In an underwater latch, an actuator's rod works two links through one pin. Design the pin.

- The rod's eye is the ball of an SA8 rod end, which swivels; it is 12 mm thick with an 8 mm bore. One stainless link, 6 mm thick with an 8 mm reamed eye, lies on each side of it, with 0.3 mm between the parts.
- The links swing about 57° at each opening, under sea water and without grease.
- At worst each link pushes with 1.4 kN, from opposite directions.
- The pin goes in from one side and must come out again with hand tools.
- Need: 12 a year.

Stainless links turning on a stainless pin would tend to seize without grease, so the pin is phosphor bronze, turned from bar. It stands sea water too.

The shank is 7.96 mm, a running fit in the 8 mm eyes. The links push at opposite ends and try to skew the pin. The ball in the rod's eye gives way to that, so the links' own eyes must hold the pin square. It bends most just inside a link, with a lever of about 6.6 mm from the middle of the rod's eye: 1,400 × 6.6 / 49.5 mm³ = 187 MPa, which hard bronze still carries.

The stack is 12 + 2 × 6 + 2 × 0.3 = 24.6 mm. A 13 mm head, 2.5 mm thick, stops one side. On the other a groove starts 24.9 mm from the head, 0.8 mm wide and 6 mm at its root, for a standard E-clip. That leaves 0.3 mm of end play, so nothing is pinched, and the clip comes off with a screwdriver. The tip is chamfered to find the eyes.

CAD program (CadQuery, mm):

```python
"""Rod pin."""

import cadquery as cq

HOOK_T = 12
LINK_T = 6
LINK_PLAY = 0.3
LINK_Y = HOOK_T / 2 + LINK_PLAY

ROD_PIN_GRIP = 2 * (LINK_Y + LINK_T) + LINK_PLAY


def clevis_pin(grip):
    return (
        cq.Workplane("XY", origin=(0, 0, -2.5))
        .circle(6.5)
        .extrude(2.5)
        .faces("<Z")
        .edges()
        .chamfer(0.5)
        .faces(">Z")
        .workplane()
        .circle(3.98)
        .extrude(grip + 3)
        .faces(">Z")
        .edges()
        .chamfer(0.6)
    )


def clevis_groove(grip):
    return (grip, 0.8, 3)  # DIN 6799, size 6


z, width, root = clevis_groove(ROD_PIN_GRIP)
groove = cq.Workplane("XY", origin=(0, 0, z)).circle(root + 20).circle(root).extrude(width)

result = clevis_pin(ROD_PIN_GRIP).cut(groove)
```
